The fin joins a drone's whole tail to its boom, and must come off again. x runs aft from the nose, z up, y right.

- Boom: carbon, 16 mm outside, axis z 54, end x 1076, with a 3 mm hole underneath at x 1069 that squares the tail. Servo leads come out of it.
- Tailplane halves: start at y ±45, x 1079 to 1159.5 (1216 with the elevator), z 131, 9% symmetrical; 6 mm spar at x 1114.
- Elevator: 2 mm hinge rod at x 1162, z 131, needing a centre bearing.
- Rudder: z 160 to 324, 2 mm hinge rod at x 1130, y −1.8.
- Cap: from z 324, x 1071 to 1167, 11% symmetrical.
- Servos, 23 × 12 × 24 mm: the rudder's shaft upright at x 1076, y 2.6, its case top at z 202; the elevator's shaft across at x 1045, z 84, its case top at y 17.
- Cover of the rudder's servo: 44 × 39 × 1 mm, x 1047 to 1091, z 176 to 215, on the case's right side at y 8.6. Two 2.2 mm tapping screws hold it, and it presses the servo on a 2 mm foam pad.
- A screwed skid closes the underside behind the boom.

Air loads: 14 N sideways on the fin, 11 N on each tailplane half. 100 a year.

So many seats meet here that one sintered PA12 piece replaces a small assembly. It is printed upright, with the aerofoil in the layers; powder leaves through the rib windows. Only a slot of about 22 × 6 × 2 mm, behind the seat of the rudder's hinge rod, stays shut; it keeps less than 0.1 g of powder, which does no harm. The skin is 0.7 mm.

A sleeve takes the boom from x 940 to its end. Its mouth is slit 1.2 mm wide and closed by a clamp screw, and a screw at x 1069 enters the boom's hole. So the tail comes off without breaking glue.

Stubs carry the tailplane halves. Where they cross the fin, its skins run on through them, and a 1 mm web at x 1105 joins the ribs at z 100 and 157; without these the tailplane could rock. A 4.2 mm bore takes a 4 mm carbon tube, which stiffens the fin above z 100.

The elevator's servo passes through the foot, and the rudder's lies in a pocket on the right. A 10 mm conduit brings its plug down to the skid opening. The elevator's lug is 4 mm wide and drilled to 2.05 mm.

CAD program (build123d, mm):

```python
"""Fin. The fin with the sleeve that is clamped and pinned on the boom, and the stubs that take the tailplanes."""

import math
from bisect import bisect
from build123d import *

SKIN = 0.7
POD_WALL = 0.8
RIB = 0.8
TAIL_RIM = 2.2
EDGE = 1.0  # thickness of every trailing edge
FIT = 0.2  # play of printed bores and pockets
LEAD_IN = 0.4
PEG_D, PEG_L = 3, 2.5  # locating pegs at the glued seams
BOOM_SOCKET = [
    (525, 22, 34, 108, 54, 2, 2),
    (560, 18, 36.5, 92, 54, 2, 2),
    (576, 15.5, 38.5, 79, 54, 2, 2),
    (590, 14, 40, 70, 54, 2, 2),
    (602, 13, 41, 67, 54, 2, 2),
    (615, 12, 42, 66, 54, 2, 2),
]
BOOM_Z, BOOM_D, BOOM_X, BOOM_L = BOOM_SOCKET[0][4], 16, 506, 570
BOOM_END = BOOM_X + BOOM_L
BOOM_PIN_X = BOOM_END - 7
CLAMP_X, CLAMP_Z, CLAMP_HALF, CLAMP_SEAT, SLIT, SLIT_END = 952, 42.6, 7, 5, 1.2, 985  # the sleeve's mouth is a slit clamp
PIN_SEAT = 41.3
SLEEVE = [(940, 10), (950, 13), (966, 14.5), (1080, 14.5), (1150, 14), (1184, 13)]  # x, radius
SLEEVE_RIDGE, FIN_BLEND = (3, 2.5), 5
TAIL_SKID_X = (BOOM_END + 2, SLEEVE[-1][0])
TAIL_SKID_Z = 43.5
TAIL_SKID_SCREWS = (1082, 1144)
TAIL_HATCH = (1085, 1141, 14)
CONDUIT_D, CONDUIT = 10, ((1056, 0.5, 179), (1080, 0, 98))  # leads the rudder servo's plug down toward the skid's opening
FIN = [(58, 973, 1155, 0, 0.11, 0), (324, 1071, 1167, 0, 0.11, 0), (332, 1075, 1167, 0, 0.10, 0), (337, 1081, 1168, 0, 0.07, 0), (339, 1092, 1168, 0, 0.03, 0)]
TAIL = [(0, 1078, 1222, 0, 0.09, 0), (268, 1083, 1189, 0, 0.09, 0), (276, 1090, 1189, 0, 0.085, 0), (282, 1108, 1190, 0, 0.07, 0), (286, 1140, 1191, 0, 0.04, 0)]
TAIL_Z, STUB_Y = 131, 45
FIN_TOP = FIN[1][0]
TAIL_SPAR_X = 1114
TAIL_SPAR_D = 6
FIN_SPAR_X, FIN_SPAR_D, FIN_SPAR_Z = 1100, 4, 100
FIN_RIBS = (FIN_SPAR_Z, 157, 225, 275)
FIN_WINDOWS = [(970, 1094), (1106, 1115)]
FIN_PEG_X = 1121
TAIL_PEG_X = 1146
CROSS_WEB_X, CROSS_WEB = 1105, 1  # a web fills the cross of fin and stubs from rib to rib, so the tailplane can't rock
CROSS_WALL_X, CROSS_HOLE = (1092, 1125), 8  # here the fin's skins run on through the stubs, clear of the tail spar
BULKHEAD_Z = 74  # the bulkhead at the boom's end rises into the fin's foot and stays under the servo leads
ELEVATOR_X, ELEVATOR_HORN, HINGE_LUG = 1162, 23, 4
RUDDER_X, RUDDER_Y, RUDDER_FOOT, RUDDER_HORN = 1130, -1.8, 160, 208  # hinged close under the left skin
ROD_D = 2
HINGE_GAP = 2.5
HINGE_BORE = 2.05
ROD_SEAT = 5
SERVO_X, SERVO_W, SERVO_H = (-17, 6), 12, 24  # 12 g micro servo, 23 x 12 case
LUG_Z, LUG_HOLES, ARM_Z = (-7, -5), (-19.5, 8.5), 6  # lug slots for screws 28 to 30 apart
LUG_SCREWS = (LUG_HOLES[0] - 1, LUG_HOLES[1] + 1)
SERVO_LEAD, LEAD_GROOVE = (SERVO_X[0], 0, -21), 1.5
SERVO_PLUG = (8, 2.7, 14)
COVER_X = (-29, 15)
COVER_Z = (-26, 13)
COVER_SCREWS = [(-20, -13), (11.5, -13)]
SERVO_PAD, SERVO_PAD_AT, SERVO_PAD_SEAT = (18, 14, 2), (sum(SERVO_X) / 2, -15), 1.4  # foam, squeezed 30% by the cover
SERVO_PILOT, SERVO_PILOT_L = 1.7, 9.5
RUDDER_SERVO = (1076, 2.6)
ELEVATOR_SERVO = (1045, 84)


def block(x, y, z):
    """A box from its three ranges."""
    x, y, z = sorted(x), sorted(y), sorted(z)
    return Solid.make_box(x[1] - x[0], y[1] - y[0], z[1] - z[0], Plane((x[0], y[0], z[0])))


def about(centre, size):
    return centre - size / 2, centre + size / 2


def spread(pair, by):
    return pair[0] - by, pair[1] + by


def rod(d, start, way, length):
    return Solid.make_cylinder(d / 2, length, Plane(start, z_dir=way))


def bore(d, mouth, way, depth):
    """A hole with a lead-in at its mouth."""
    lead = Solid.make_cone(d / 2 + LEAD_IN + 0.1, d / 2, LEAD_IN + 0.1, Plane(Vector(mouth) - Vector(way) * 0.1, z_dir=way))
    return rod(d, mouth, way, depth).fuse(lead)


def peg(foot, way):
    body = rod(PEG_D, Vector(foot) - Vector(way) * 0.5, way, PEG_L + 0.5)
    return body.chamfer(LEAD_IN, None, body.faces().sort_by(Axis(foot, way))[-1].edges())


X, Y, Z = Vector(1, 0, 0), Vector(0, 1, 0), Vector(0, 0, 1)
ALL = (-1500, 1500)


def blend(rows, at):
    """The row at a station, on curves that pass through the given rows and never overshoot them."""
    rates = [[(v - u) / (b[0] - a[0]) for u, v in zip(a, b)] for a, b in zip(rows, rows[1:])]
    slopes = [rates[0], *([2 * p * q / (p + q) if p * q > 0 else 0 for p, q in zip(a, b)] for a, b in zip(rates, rates[1:])), rates[-1]]
    k = min(max(bisect([r[0] for r in rows], at) - 1, 0), len(rows) - 2)
    h = rows[k + 1][0] - rows[k][0]
    t = (at - rows[k][0]) / h
    return [(1 + 2 * t) * (1 - t) ** 2 * a + t * (1 - t) ** 2 * h * p + t * t * (3 - 2 * t) * b + t * t * (t - 1) * h * q for a, b, p, q in zip(rows[k], rows[k + 1], slopes[k], slopes[k + 1])]


def stations(first, last, count, crowd=1):
    return [first + (last - first) * (k / count) ** crowd for k in range(count + 1)]


def turned(profile, axis, depth=0):
    """A smooth body of revolution from (station, radius) rows along an axis."""
    plane = Plane(axis.position, x_dir=axis.direction, z_dir=Y)
    points = [plane.from_local_coords((s, blend(profile, s)[1] - depth)) for s in stations(profile[0][0], profile[-1][0], 16)]
    ends = [axis.position + axis.direction * profile[k][0] for k in (-1, 0)]
    outline = Wire([Edge.make_spline(points), *Wire.make_polygon([points[-1], *ends, points[0]], close=False).edges()])
    return Solid.revolve(Face(outline), 360, axis)


def foil_row(rows, at):
    """Straight from the first row to the second, then curving into the tip."""
    at = abs(at)
    if at > rows[1][0]:
        return blend(rows, at)
    return [a + (b - a) * (at - rows[0][0]) / (rows[1][0] - rows[0][0]) for a, b in zip(*rows[:2])]


def half_thickness(row, u):
    """NACA four-digit thickness at the part u of the chord, opened to a printable trailing edge."""
    return 5 * row[4] * (row[2] - row[1]) * (0.2969 * u**0.5 - 0.126 * u - 0.3516 * u**2 + 0.2843 * u**3 - 0.1036 * u**4) + EDGE / 2 * u


def foil_point(row, u, height):
    """The point at a height above the camber line."""
    _, front, back, rise, _, camber = row
    run = 0.4 if u < 0.4 else 0.6
    lean = math.atan(2 * camber * (0.4 - u) / run**2)
    return Vector(front + (back - front) * u - height * math.sin(lean), rise + (back - front) * camber * (1 - ((u - 0.4) / run) ** 2) + height * math.cos(lean))


def foil_section(rows, at, depth=0, round_nose=False):
    """The aerofoil in the plane z = at, x aft and y toward its upper side, a depth under its surface. Inside, a slim nose ends in a flat."""
    row, near = foil_row(rows, at), [foil_row(rows, at + step) for step in (-0.5, 0.5)]
    chord = row[2] - row[1]

    def under(run, side):
        u = max(run * run, 1e-12)
        lean = math.atan2(half_thickness(row, u + 1e-7) - half_thickness(row, u), 1e-7 * chord)
        moved = [foil_point(r, u, side * half_thickness(r, u)) for r in near]
        deep = depth * math.hypot(1, (moved[1] - moved[0]).dot(Vector(-math.sin(lean), side * math.cos(lean))))
        return u + deep * math.sin(lean) / chord, half_thickness(row, u) - deep * math.cos(lean)

    def closes(inside, outside):
        for _ in range(20):
            middle = (inside + outside) / 2
            inside, outside = (middle, outside) if under(middle, 1)[1] + under(middle, -1)[1] > 0.8 else (inside, middle)
        return inside

    def point(run, side):
        u, height = under(run, side)
        return foil_point(row, u, side * height) + Z * at

    if depth <= 0 or round_nose:
        runs = stations(0, closes(0.55, 1) if depth > 0 else 1, 14)
        points = [point(t, 1) for t in runs[::-1]] + [point(t, -1) for t in runs[1:]]
        return Wire([Edge.make_spline(points, parameters=list(range(len(points)))), Edge.make_line(points[-1], points[0])])
    runs = stations(closes(0.55, 0), closes(0.55, 1), 14)
    upper, lower = [point(t, 1) for t in runs[::-1]], [point(t, -1) for t in runs]
    sides = [Edge.make_spline(side, parameters=list(range(len(side)))) for side in (upper, lower)]
    return Wire([sides[0], Edge.make_line(upper[-1], lower[0]), sides[1], Edge.make_line(lower[-1], upper[0])])


def foil(rows, plane, places, depth=0):
    return Solid.make_loft([plane * foil_section(rows, at, depth) for at in places], ruled=len(places) < 4)


TAIL_PLANE = Plane((0, 0, TAIL_Z), x_dir=X, z_dir=-Y)
BOOM_AXIS = Axis((0, 0, BOOM_Z), X)
ELEVATOR_HINGE = Plane((ELEVATOR_X, 0, TAIL_Z), x_dir=X, z_dir=Y)
RUDDER_HINGE = Plane((RUDDER_X, RUDDER_Y, 0), x_dir=X, z_dir=Z)
TAIL_SERVO = Plane((ELEVATOR_SERVO[0], ELEVATOR_HORN - ARM_Z, ELEVATOR_SERVO[1]), x_dir=-X, z_dir=Y)
FIN_SERVO = Plane((*RUDDER_SERVO, RUDDER_HORN - ARM_Z), x_dir=X, z_dir=Z)


def servo_bay(wall=0):
    """Room for a servo that lies on its side, open toward +y; with a wall, the cradle round it."""
    grow, deep = FIT + wall, (-SERVO_W / 2 - wall, 20)
    return [
        block(spread(SERVO_X, grow), deep, spread((-SERVO_H, 0), grow)),
        block(spread(LUG_HOLES, 2 + grow), deep, spread(LUG_Z, grow)),
        block(spread((-11, 10), grow), deep, spread((0, 10), grow)),
        block(spread(COVER_X, grow), (SERVO_W / 2 - 1.3 * wall, 20), spread(COVER_Z, grow)),
        block(spread((SERVO_LEAD[0] - 5, SERVO_LEAD[0]), grow), (-2 - wall, 20), spread(about(SERVO_LEAD[2], 5), grow)),
        block(about(SERVO_PAD_AT[0], SERVO_PAD[0] + 2 * grow), (deep[0] - SERVO_PAD_SEAT, 0), about(SERVO_PAD_AT[1], SERVO_PAD[1] + 2 * grow)),
        *(rod(5, (x, SERVO_W / 2, z), -Y, SERVO_PILOT_L + 1) if wall else rod(SERVO_PILOT, (x, SERVO_W / 2 + 1, z), -Y, SERVO_PILOT_L + 1) for x, z in COVER_SCREWS),
    ]


def foil_room(rows, plane, places, ribs, windows, rim, solid=(), skin=SKIN):
    """The room in a panel: its bays, and the windows through the ribs. ribs: stations; windows: ranges of x; solid: what stays."""
    reach = (min(ribs) - 1.5, min(max(ribs) + 1.5, max(places) + 1.5))
    through = foil(rows, plane, reach, rim)
    with BuildPart() as room:
        add(foil(rows, plane, places, skin))
        add([plane * block(ALL, ALL, about(at, RIB * (2 if at in (min(places), max(places)) else 1))) for at in ribs], mode=Mode.SUBTRACT)
        add([through & block(x, ALL, ALL) for x in windows])
        for boss in solid:
            add(boss, mode=Mode.SUBTRACT)
    return room.part


def behind_elevator_hinge(wall=0):
    return ELEVATOR_HINGE * block((-HINGE_GAP - wall, 90), ALL, ALL)


span, stub, down = (FIN[0][0], FIN_TOP), (-STUB_Y, 0, STUB_Y), Vector(CONDUIT[1]) - Vector(CONDUIT[0])
clamp, pin, lead = Vector(CLAMP_X, 0, CLAMP_Z), Vector(BOOM_PIN_X, 0, PIN_SEAT), SERVO_LEAD[0]
solid = [
    *(FIN_SERVO * wall for wall in servo_bay(POD_WALL)),
    TAIL_SERVO * block(spread(SERVO_X, 1.1), about(0, SERVO_W + 2.2), (-40, 0)),
    TAIL_SERVO * block(spread(SERVO_X, 2.8), about(0, SERVO_W + 5.6), (-40, 0.9 - SERVO_H)),
    *(TAIL_SERVO * rod(5.4, (x, 0, 0), -Z, SERVO_PILOT_L - LUG_Z[0]) for x in LUG_SCREWS),
    rod(CONDUIT_D + 2 * SKIN, CONDUIT[0], down, down.length),
    RUDDER_HINGE * block((-HINGE_GAP - SKIN, 60), ALL, (RUDDER_FOOT - SKIN, 400)),
    RUDDER_HINGE * block(about(0, 6), ALL, (RUDDER_FOOT - ROD_SEAT - 1.5, RUDDER_FOOT)),
    *(rod(FIN_SPAR_D + 2, (FIN_SPAR_X, 0, z - 2), Z, 5) for z in FIN_RIBS),
]
with BuildPart() as room:
    add(foil_room(FIN, Plane.XY, (span[0] + 2, FIN_TOP), [*FIN_RIBS, FIN_TOP], FIN_WINDOWS, TAIL_RIM, solid))
    add(foil(TAIL, TAIL_PLANE, (RIB - STUB_Y, 0, STUB_Y - RIB), SKIN).cut(behind_elevator_hinge(SKIN + 1.5), foil(FIN, Plane.XY, span) & block(CROSS_WALL_X, ALL, ALL)))
    add(rod(CROSS_HOLE, (TAIL_SPAR_X, -STUB_Y / 2, TAIL_Z), Y, STUB_Y))
    add(block(about(CROSS_WEB_X, CROSS_WEB), ALL, FIN_RIBS[:2]), mode=Mode.SUBTRACT)
    add(turned(SLEEVE, BOOM_AXIS, POD_WALL) & block((SLEEVE[1][0] + 6, SLEEVE[-1][0] - 1), ALL, ALL))
    add([rod(BOOM_D + 2, (x, 0, BOOM_Z), X, 16) for x in (SLEEVE[1][0], BOOM_END - 14)], mode=Mode.SUBTRACT)
    add(block((BOOM_END, BOOM_END + 1.5), ALL, (0, BULKHEAD_Z)), mode=Mode.SUBTRACT)
    add([block((BOOM_END + 1, SLEEVE[-1][0]), ALL, (0, TAIL_SKID_Z + 1)), rod(8, pin - Z * 5, Z, 10.5)], mode=Mode.SUBTRACT)
    add([rod(5.4, (x, 0, TAIL_SKID_Z), Z, 6.3) for x in TAIL_SKID_SCREWS], mode=Mode.SUBTRACT)
    add(block(about(TAIL_SKID_SCREWS[1], RIB), ALL, (0, BOOM_Z + 3)), mode=Mode.SUBTRACT)
    add([rod(TAIL_SPAR_D + 2, (TAIL_SPAR_X, side * STUB_Y, TAIL_Z), Y * -side, 8) for side in (-1, 1)], mode=Mode.SUBTRACT)
with BuildPart() as fin:
    add(foil(FIN, Plane.XY, span))
    add(turned(SLEEVE, BOOM_AXIS))
    fillet(fin.edges(Select.NEW).sort_by(SortBy.LENGTH)[-1], FIN_BLEND)
    add(foil(TAIL, TAIL_PLANE, stub).cut(behind_elevator_hinge()))
    add(FIN_SERVO * block(spread(COVER_X, 0.1), (0, SERVO_W / 2), spread(COVER_Z, 0.1)))
    add(block((FIN[0][2] - 3, SLEEVE[-1][0]), about(0, SLEEVE_RIDGE[0]), (BOOM_Z + SLEEVE[-1][1] - 0.5, BOOM_Z + SLEEVE[-1][1] + SLEEVE_RIDGE[1])))
    add(rod(8, clamp - Y * CLAMP_HALF, Y, CLAMP_HALF + CLAMP_SEAT))
    add(TAIL_SERVO * block(spread(LUG_SCREWS, 3), about(0, SERVO_W + 3), (LUG_Z[0] - 5, LUG_Z[0])))
    add(room.part, mode=Mode.SUBTRACT)
    # boom, spars and pegs
    add(rod(BOOM_D + FIT, (BOOM_END, 0, BOOM_Z), -X, BOOM_L), mode=Mode.SUBTRACT)
    chamfer(fin.faces().sort_by(Axis.X)[0].inner_wires().edges(), LEAD_IN)
    add(rod(BOOM_D - 3, (BOOM_END - 1, 0, BOOM_Z), X, 4), mode=Mode.SUBTRACT)
    add([block((0, SLIT_END), about(0, SLIT), (0, BOOM_Z)), rod(3, (SLIT_END, 0, BOOM_Z), -Z, 20)], mode=Mode.SUBTRACT)
    add([rod(3.4, clamp - Y * 20, Y, 40), rod(6.4, clamp + Y * CLAMP_SEAT, Y, 10), rod(4, clamp + Y * (4 - CLAMP_HALF), -Y, 15)], mode=Mode.SUBTRACT)
    add([rod(3.4, pin, Z, 8), rod(4, pin, Z, 4), rod(6.2, pin, -Z, 5)], mode=Mode.SUBTRACT)
    add([block((TAIL_SKID_X[0], ALL[1]), ALL, (0, TAIL_SKID_Z)), block(TAIL_HATCH[:2], about(0, TAIL_HATCH[2]), (0, TAIL_SKID_Z + 2))], mode=Mode.SUBTRACT)
    add([bore(SERVO_PILOT, (x, 0, TAIL_SKID_Z), Z, 7) for x in TAIL_SKID_SCREWS], mode=Mode.SUBTRACT)
    add(rod(FIN_SPAR_D + FIT, (FIN_SPAR_X, 0, FIN_SPAR_Z), Z, FIN_TOP), mode=Mode.SUBTRACT)
    add([bore(TAIL_SPAR_D + FIT, (TAIL_SPAR_X, side * STUB_Y, TAIL_Z), Y * -side, 9) for side in (-1, 1)], mode=Mode.SUBTRACT)
    add([peg((TAIL_PEG_X, side * STUB_Y, TAIL_Z), Y * side) for side in (-1, 1)] + [peg((FIN_PEG_X, 0, FIN_TOP), Z)])
    # hinges
    add(RUDDER_HINGE * block((-HINGE_GAP, 60), ALL, (RUDDER_FOOT, 400)), mode=Mode.SUBTRACT)
    add(RUDDER_HINGE * rod(ROD_D + FIT, (0, 0, RUDDER_FOOT), -Z, ROD_SEAT), mode=Mode.SUBTRACT)
    with BuildSketch(ELEVATOR_HINGE):
        Circle(2.4)
        Rectangle(HINGE_GAP + 1, 4, align=(Align.MAX, Align.CENTER))
        Circle(HINGE_BORE / 2, mode=Mode.SUBTRACT)
    extrude(amount=HINGE_LUG / 2, both=True)
    # servos
    add([FIN_SERVO * cut for cut in servo_bay()] + [rod(CONDUIT_D, Vector(CONDUIT[0]) - down.normalized(), down, down.length + 2)], mode=Mode.SUBTRACT)
    add(TAIL_SERVO * block(spread(SERVO_X, FIT), about(0, SERVO_W + 2 * FIT), (-40, 0)), mode=Mode.SUBTRACT)
    add(TAIL_SERVO * block(spread(SERVO_X, 1.9), about(0, SERVO_W + 3.8), (-40, -SERVO_H)), mode=Mode.SUBTRACT)
    add(TAIL_SERVO * block((lead - LEAD_GROOVE, lead), about(0, 4.4), (SERVO_LEAD[2], 0)), mode=Mode.SUBTRACT)  # the lead's way in
    add(TAIL_SERVO * block((lead - 3.5, lead), about(0, SERVO_PLUG[0] + 2), about(SERVO_LEAD[2], 4.4)), mode=Mode.SUBTRACT)  # passes its plug
    add([TAIL_SERVO * rod(SERVO_PILOT, (x, 0, 0), -Z, SERVO_PILOT_L - LUG_Z[0] - 1) for x in LUG_SCREWS], mode=Mode.SUBTRACT)

result = fin.part
```
